- Joins a robot's steel column to the deck of its base.
- Datum: the column's axis. The column is a 180 mm square tube that stands on this part.
- Four upright ribs, 10 mm thick, also stand on it. They reach 55 mm out from the tube's two y faces, centred at x = ±28.
- The deck offers six M10 threads at x = -56, 0 and 56, y = ±125.
- Peak bending moment 1,147 N m in any direction, with about 1.2 kN of weight.
- The casing round it leaves 211 mm in x and 316 mm in y.
- One per robot, 300 a year. Indoors.

The moment sets this plate. Counting only the outer pairs of screws, 112 mm apart, the worst one pulls 1,147 / 0.112 / 2 = 5.1 kN. It sits 35 mm from the tube's face. On the 69 mm between rib and edge, 15 mm of S235 then sees 6 x 5,100 x 35 / (69 x 15²) = 69 MPa, even before the ribs help.

The outline is 204 x 300 mm. That leaves 12 mm beside the tube for its weld and 5 mm past the ribs. The 16 mm screw heads clear the ribs by 15 mm.

The plate is laser cut. Its six 11 mm holes are drilled after the column is welded, so weld pull does not shift them off the deck's threads. There is a 70 mm hole in the middle.

CAD program (build123d, mm):

```python
"""Column foot."""

import math
from build123d import *

CLEAR = {2.5: 2.9, 3: 3.4, 4: 4.5, 5: 5.5, 6: 6.6, 8: 9, 10: 11, 12: 13.5}
EDGE_BREAK = 0.3  # on the cut edges of sheet and plate that a hand meets
COLUMN_PLATE = (204, 300)
COLUMN_FOOT = 15
COLUMN_BOLTS = (112, 250)
SHEET = 2
FOOT_BORE = 70
DOWN = (Align.CENTER, Align.CENTER, Align.MAX)


def corners(span, z=0):
    return [Pos(a * span[0] / 2, b * span[1] / 2, z) for a in (-1, 1) for b in (-1, 1)]


def broken(points):
    """An outline whose corners with a third number are chamfered by that much."""
    out = []
    for before, here, after in zip(points[-1:] + points, points, points[1:] + points[:1]):
        if len(here) == 2:
            out.append(here)
            continue
        for other in (before, after):
            far = math.dist(here[:2], other[:2])
            out.append(tuple(h + (o - h) * here[2] / far for h, o in zip(here[:2], other[:2])))
    return out


def outline(points, plane=Plane.XY):
    points = broken(list(points))
    area = sum(a[0] * b[1] - a[1] * b[0] for a, b in zip(points, points[1:] + points[:1]))
    with BuildSketch(plane) as sketch:
        Polygon(*(points if area > 0 else points[::-1]), align=None)
    return sketch.sketch


def bore(places, d, deep):
    with Locations(*places):
        Cylinder(d / 2, deep, align=DOWN, mode=Mode.SUBTRACT)


def break_edges(part, thick=SHEET):
    """Chamfers the outline and the windows of a sheet or plate, on both its faces. Holes for screws, nuts and panel devices come after it, and stay square."""
    across = lambda edge: edge.geom_type == GeomType.LINE and abs(edge.length - thick) < 1e-4
    cut_faces = [face for face in part.faces() if any(map(across, face.edges()))]
    chamfer([edge for face in cut_faces for edge in face.edges() if not across(edge)], EDGE_BREAK)


def oblong(x0, x1, y0, y1):
    return [(x0, y0), (x1, y0), (x1, y1), (x0, y1)]


def column_bolts(z=0):
    return corners(COLUMN_BOLTS, z) + [Pos(0, s * COLUMN_BOLTS[1] / 2, z) for s in (1, -1)]


def column_plate():
    return oblong(-COLUMN_PLATE[0] / 2, COLUMN_PLATE[0] / 2, -COLUMN_PLATE[1] / 2, COLUMN_PLATE[1] / 2)


points = column_plate()
thick = COLUMN_FOOT
holes = [(column_bolts(), CLEAR[10]), ([Pos()], FOOT_BORE)]
deburred = False

with BuildPart() as part:
    extrude(outline(points), thick)
    if deburred:
        break_edges(part, thick)
    for places, d in holes:
        bore([Pos(0, 0, thick) * at for at in places], d, thick)

result = part.part
```
